- Covers the underside of a robot's balancing cylinder, which swings with the arm.
- Datum: the cylinder's axis, and its pivot as zero along it.
- Two round stays, 16 thick, run along the cylinder 98 to either side and 105 below the axis. They carry the cover.
- Inside lies a gas vessel 108 across, centred 118 below the axis, which ends at 253.
- An end plate closes the hood at 296. Its lower end is a half circle of radius 108 about a centre 105 below the axis.
- Cover from 110 to the end plate; the front stays open.
- Load: knocks and its own weight. Grinding dust.
- 800 a year.

The end plate already sets a half-round outline, and a single rolled sheet follows it with no seam. I use 2 mm DC01, laser cut and rolled. The flat blank is only about 364 x 186 mm, and a curved sheet of that thickness stands knocks.

The inside radius is 106, so the shell just spans the outer sides of the two stays and can be welded to them. The outside is then 108, flush with the end plate.

Straight legs of 14 mm carry on past the half circle. The stays' radius is 8, so the legs reach 6 mm beyond them and leave room for a weld on either side. At the lowest point 39 mm stays free under the gas vessel. The shell is painted after welding.

The model, in FreeCAD:

```python
"""Lower shell, drawn upside down: the half circle arches toward +z, and in place it hangs down.

x runs along the cylinder from its pivot. z = 0 is the half circle's centre, which in place lies 105 below the cylinder's axis.
"""

import FreeCAD as App
import Part
from FreeCAD import Vector

HOOD_R = 106
HOOD_SHEET = 2
HOOD_LEG = 14
HOOD_END = 296
LOWER_SHELL_X = (110, HOOD_END)
span = LOWER_SHELL_X
radius = HOOD_R
sheet = HOOD_SHEET
leg = HOOD_LEG

x = span[0]
outer = radius + sheet

outer_arc = Part.Arc(Vector(x, -outer, 0), Vector(x, 0, outer), Vector(x, outer, 0)).toShape()
right_leg = Part.makePolygon([
    Vector(x, outer, 0),
    Vector(x, outer, -leg),
    Vector(x, radius, -leg),
    Vector(x, radius, 0),
])
inner_arc = Part.Arc(Vector(x, radius, 0), Vector(x, 0, radius), Vector(x, -radius, 0)).toShape()
left_leg = Part.makePolygon([
    Vector(x, -radius, 0),
    Vector(x, -radius, -leg),
    Vector(x, -outer, -leg),
    Vector(x, -outer, 0),
])

profile = Part.Wire([outer_arc] + right_leg.Edges + [inner_arc] + left_leg.Edges)
shell = Part.Face(profile).extrude(Vector(span[1] - span[0], 0, 0))

result = shell
Part.show(result)
```
